This part is one long side of the flat rim on which a transformer's bolted cover seals. Measure x outward from the tank's centre plane and y from mid-length.

1. It stands on the edge of an upright plate, x = 239 to 245 mm. Two lifting hooks hold to both at y = ±470 mm, with 6.7 kN each.
2. On top lie a rubber gasket, x = 250 to 262 mm, and a welded steel stop bar, x = 264.5 to 289.5 mm, through which the cover is clamped.
3. Ten M10 bolts pass at x = 277 mm, 116 mm apart, the outermost at y = ±522 mm.
4. The rim's end bars, 478 mm long, fit between this part and its opposite.
5. The cover's bent edge leaves room to x = 300 and y = ±545 mm.
6. Oil pressure under the cover reaches 35 kPa.
7. Outdoors; 1,200 a year.

Everything on this rim lies side by side, and that sets the width. The bar starts flush with the upright's inner face at x = 239 mm and ends at 294 mm, so 55 mm holds gasket and stop bar and leaves a 4.5 mm ledge for the stop bar's weld.

It is 1,078 mm long and runs past the end bars. The corner bolts therefore sit in solid bar, 17 mm from its end and from its outer edge, and not in a welded joint.

Bolt tension goes straight through the stop bar, so between the hooks, bending comes from the oil and the squeezed gasket. Half the cover's width gives 0.035 × 262 = 9.2 N per mm of rim. At a lever of 32 mm from bolt to upright, 8 mm thickness sees 9.2 × 32 × 6/8² = 28 MPa. The gasket pushes with perhaps 20 N per mm, 21 mm from the bolts, and adds about 40 MPa. At the hooks, a proof lift must confirm it.

S235 flat bar needs only sawing and drilling, and welds readily. The 12 mm holes give M10 bolts 2 mm of play for weld distortion.

The model, in FreeCAD:

```python
"""Side flange. The origin lies in the middle of its underside, 266.5 mm out from the tank's centre plane; x points outward."""

import FreeCAD as App
import Part
from FreeCAD import Vector

TANK_W, TANK_L = 490, 980  # over pan and collar
COLLAR_T = 6
FLANGE_W, FLANGE_T = 55, 8
BOLT_W = 554
BOLT_L = 1044
BOLTS_ALONG = 10
BOLT_HOLE = 12
MOUTH_W, MOUTH_L = TANK_W - 2 * COLLAR_T, TANK_L - 2 * COLLAR_T
SIDE_BOLTS_Y = [BOLT_L * (i / (BOLTS_ALONG - 1) - 0.5) for i in range(BOLTS_ALONG)]


def flat(length, width, thickness, holes, hole):
    """A bar or plate that lies on z = 0."""
    plate = Part.makeBox(length, width, thickness, Vector(-length / 2, -width / 2, 0))
    return plate.cut([Part.makeCylinder(hole / 2, thickness, Vector(x, y, 0)) for x, y in holes])


x = (BOLT_W - MOUTH_W - FLANGE_W) / 2

result = flat(FLANGE_W, MOUTH_L + 2 * FLANGE_W, FLANGE_T, [(x, y) for y in SIDE_BOLTS_Y], BOLT_HOLE)
Part.show(result)
```
